Design a track roller that steadies a swinging jib against its column.

- It runs on the outside of an upright S355 pipe, 215.9 mm in diameter with a 6.35 mm wall. A ring 9.53 mm thick is welded inside the pipe to back the wall, its top level with the roller's middle. Its own axis is upright, 146 mm from the pipe's.
- It turns on two sealed double-row ball bearings, 25 x 52 x 20.6 mm, each good for 14.3 kN static. Their inner rings are clear of each other by 14.8 mm, and the bearings' outer faces are flush with the roller's ends.
- Worst load: 13.5 kN, straight toward the pipe, with the jib swinging slowly by hand.
- Cement and fertiliser dust. Nobody will oil it.
- Two on each machine, 400 a year.

The axis distance leaves a 76 mm diameter, and the bearings make it 56 mm long. What is left to settle is whether the surface stands the load. With 1 mm chamfers 54 mm bears, and steel on steel gives a contact pressure of about 570 MPa if the load spreads evenly. In slow rolling, steel soon stops flattening if the pressure stays below about 2.3 times its yield strength. That is 700 MPa for normalised C45 bar of this size, which yields at 305 MPa, and 820 MPa for the pipe. So the surface stands an even load. But the pipe is stiffest at its ring, and the load will gather there somewhat. C45 reaches its limit when only about 36 mm bears, so look for flattening on the first rollers after some loaded swings. I choose C45, turned from bar, and zinc plate it against the damp fertiliser dust.

Each end has a bearing seat 0.02 mm under 52 mm, so the outer rings are pressed in and turn with the roller. The wall outside them is 12 mm thick, which keeps the rings round. Between the seats a 45 mm bore leaves a rib 14.8 mm wide. Its 3.5 mm shoulders stop both bearings at the right distance.

Two bearings hold 28.6 kN static, 2.1 times the load. Small lead-ins at the seats help the pressing.

CAD program (CadQuery, mm):

```python
"""Roller. Steel track roller with an N7 seat at each end; at worst, one of a machine's two rollers takes the jib's whole thrust."""

import cadquery as cq

LEAD_IN = 0.5
SEAT_FIT = 0.02
ROLLER_D = 76
ROLLER_H = 56
ROLLER_BEARING = (25, 52, 20.6)
ROLLER_BORE = 45

roller = (
    cq.Workplane("XY")
    .circle(ROLLER_D / 2)
    .extrude(ROLLER_H)
    .edges("%CIRCLE")
    .chamfer(1)
    .faces(">Z")
    .workplane()
    .hole(ROLLER_BORE)
)
for face in ("<Z", ">Z"):
    roller = roller.faces(face).workplane().hole(ROLLER_BEARING[1] - SEAT_FIT, ROLLER_BEARING[2])
roller = roller.faces("<Z or >Z").edges(cq.selectors.RadiusNthSelector(0)).chamfer(LEAD_IN)

result = roller
```
